Living cells sit in this chip, fed by a stream of liquid and reached by the air they smell. From its centre and underside: four cell spots at (±2.5, ±1.8) lie under a 13 mm gas membrane, which a vent plate 14.9 mm square and 1.1 thick holds down. No cell may be over 0.1 mm from the membrane. Liquid, 1 microlitre a minute, comes and goes by two 0.9 mm needle tubes that enter 3 mm deep from the -y side at x = ±2.5, 3.75 high. A clear film will close the underside, through which a camera looks. A seal frame, 24 mm square with an 18 mm opening, presses with 18 N on the top at 5.75; as the chip slides in toward +y, it waits 1 mm lower. Two 2.02 mm pins stand at (-17.4, -9) and (17.4, 9), in a bay of 40.4 x 30.6 mm. New units take 100 a year, and refills come on top: a chip is changed with its food every thirty days, so each 100 units in use take about 1,200 more a year.

The camera needs a clear body, so the chip is milled from acrylic, 40 x 30 x 5.75 mm, from both faces. That suits the first lots only. At a guessed 15 minutes a chip, 1,200 refills are 300 hours of milling a year, which likely costs more than a simple mould. A mould should be quoted before the refills start, and the body then redrawn for it, with draft and more even walls.

A square window goes down to a 0.7 mm floor. It is 15 mm wide there, for the vent plate, and flares to 18 at the top to match the frame. Each well is 0.8 mm across and 0.1 deep. A U-shaped channel, 1.5 mm wide and 0.05 deep, passes over all four, so the cells sit in the lower half and the liquid runs above them. Smell crosses 0.1 mm in about 0.1² / 0.00125 = 8 s.

The supply runs underneath, 0.2 mm deep, and comes up by two risers, so nothing crosses the window's sealing edge. On the leading edge a 30° ramp, 1.5 mm high, lifts the frame by its 1 mm. The pin holes are 2.3 mm, loose enough to let the chip settle flat.

The model, in FreeCAD:

```python
"""Biochip."""

import math

import FreeCAD as App
import Part
from FreeCAD import Vector


def corners(x, y, about=(0, 0)):
    return [(about[0] + i * x, about[1] + j * y) for i in (-1, 1) for j in (-1, 1)]


DECK_Z = 22
DECK_T = 2
DECK_TOP = DECK_Z + DECK_T
BLOCK = (30, 42, 22)
INSULATOR_T = 3
HEAT_PLATE_T = 3
STAGE_Z = DECK_TOP + BLOCK[2] + INSULATOR_T
CHIP, CHIP_FLOOR_T, CHIP_ROUND, CHIP_LEAD_IN, CHIP_RAMP = (40, 30, 5.75), 0.25, 2, 1.5, 30
CHIP_Z = STAGE_Z + HEAT_PLATE_T
CHIP_BODY_Z = CHIP_Z + CHIP_FLOOR_T
CHIP_PINS = [(-17.4, -9), (17.4, 9)]
CHIP_PIN_HOLE_D = 2.3
AIR_WINDOW, AIR_WINDOW_ROUND, WINDOW_FLOOR = 18, 5, 0.7  # at the top of its lead-in
PORT_X = 2.5
PORT_Y = -11.5
PORT_D = 1
WELLS, WELL_D, WELL_DEEP = corners(PORT_X, 1.8), 0.8, 0.1
FEED_W, FEED_DEEP, FEED_Y, SUPPLY_DEEP = 1.5, 0.05, (-4, 2), 0.2  # on top, from the two risers to the bend; the supply runs underneath
PUMP = (20.5, 42, 43.5)
TUBE_RUN = 12.5
TUBE_Z = PUMP[2] + TUBE_RUN


def rod(d, z0, z1, at=((0, 0),)):
    """Bosses, or holes, from z0 to z1."""
    return [Part.makeCylinder(d / 2, z1 - z0, Vector(x, y, z0)) for x, y in at]


def slab(x, y, z, radius):
    """A pad, or a pocket, over the ranges x, y and z."""
    box = Part.makeBox(x[1] - x[0], y[1] - y[0], z[1] - z[0], Vector(x[0], y[0], z[0]))
    upright = [e for e in box.Edges if abs(e.Vertexes[0].Z - e.Vertexes[1].Z) > 0.01]
    return box.makeFillet(radius, upright)


def prism(curves, height):
    """A closed outline of lines and arcs, extruded upwards."""
    outline = Part.Wire([c.toShape() for c in curves])
    return Part.Face(outline).extrude(Vector(0, 0, height))


def link(x, y, width, z):
    """A round-ended duct along y, between the two centres in y."""
    r = width / 2
    a, b = Vector(x - r, y[0], z[0]), Vector(x + r, y[0], z[0])
    c, e = Vector(x + r, y[1], z[0]), Vector(x - r, y[1], z[0])
    return prism([
        Part.Arc(a, Vector(x, y[0] - r, z[0]), b),
        Part.LineSegment(b, c),
        Part.Arc(c, Vector(x, y[1] + r, z[0]), e),
        Part.LineSegment(e, a),
    ], z[1] - z[0])


def drilled(d, deep, at, way, point=118):
    """A blind drilled hole that goes from the place at, along way."""
    tip = d / 2 / math.tan(math.radians(point / 2))
    hole = Part.makeCylinder(d / 2, deep, at, way)
    return hole.fuse(Part.makeCone(d / 2, 0, tip, at + way * deep, way))


def span(half):
    return (-half, half)


def feed_line():
    """The channel over the four wells: from one riser, round the bend, to the other."""
    start, bend = FEED_Y
    r = FEED_W / 2
    outer, inner = PORT_X + r, PORT_X - r

    def p(x, y):
        return Vector(x, y, WINDOW_FLOOR - FEED_DEEP)

    return prism([
        Part.LineSegment(p(outer, start), p(outer, bend)),
        Part.Arc(p(outer, bend), p(0, bend + outer), p(-outer, bend)),
        Part.LineSegment(p(-outer, bend), p(-outer, start)),
        Part.Arc(p(-outer, start), p(-PORT_X, start - r), p(-inner, start)),
        Part.LineSegment(p(-inner, start), p(-inner, bend)),
        Part.Arc(p(-inner, bend), p(0, bend + inner), p(inner, bend)),
        Part.LineSegment(p(inner, bend), p(inner, start)),
        Part.Arc(p(inner, start), p(PORT_X, start - r), p(outer, start)),
    ], FEED_DEEP)


(w, d, h), port_z = CHIP, TUBE_Z - CHIP_BODY_Z
chip = slab(span(w / 2), span(d / 2), (0, h), CHIP_ROUND)

ramp = CHIP_LEAD_IN / math.tan(math.radians(CHIP_RAMP))
wedge = Part.makePolygon([
    Vector(-w, d / 2 - ramp, h),
    Vector(-w, d / 2, h),
    Vector(-w, d / 2, h - CHIP_LEAD_IN),
    Vector(-w, d / 2 - ramp, h),
])
chip = chip.cut(Part.Face(wedge).extrude(Vector(2 * w, 0, 0)))  # lifts the seal frame

half = AIR_WINDOW / 2 - CHIP_LEAD_IN
chip = chip.cut(slab(span(half), span(half), (WINDOW_FLOOR, h), AIR_WINDOW_ROUND - CHIP_LEAD_IN))
rim = [
    e for e in chip.Edges
    if abs(e.CenterOfMass.z - h) < 0.01
    and max(abs(e.CenterOfMass.x), abs(e.CenterOfMass.y)) < AIR_WINDOW / 2
]
chip = chip.makeChamfer(CHIP_LEAD_IN, rim)

chip = chip.cut(rod(WELL_D, WINDOW_FLOOR - WELL_DEEP, WINDOW_FLOOR, WELLS))
chip = chip.cut(feed_line())
for x in (PORT_X, -PORT_X):
    chip = chip.cut(rod(PORT_D, 0, WINDOW_FLOOR, [(x, FEED_Y[0])]))
    chip = chip.cut(link(x, (PORT_Y, FEED_Y[0]), PORT_D, (0, SUPPLY_DEEP)))
    chip = chip.cut(drilled(PORT_D, port_z + 0.7, Vector(x, PORT_Y, 0), Vector(0, 0, 1)))
    chip = chip.cut(drilled(PORT_D, d / 2 + PORT_Y + 0.7, Vector(x, -d / 2, port_z), Vector(0, 1, 0)))
chip = chip.cut(rod(CHIP_PIN_HOLE_D, 0, h, CHIP_PINS))

result = chip.removeSplitter()
Part.show(result)
```
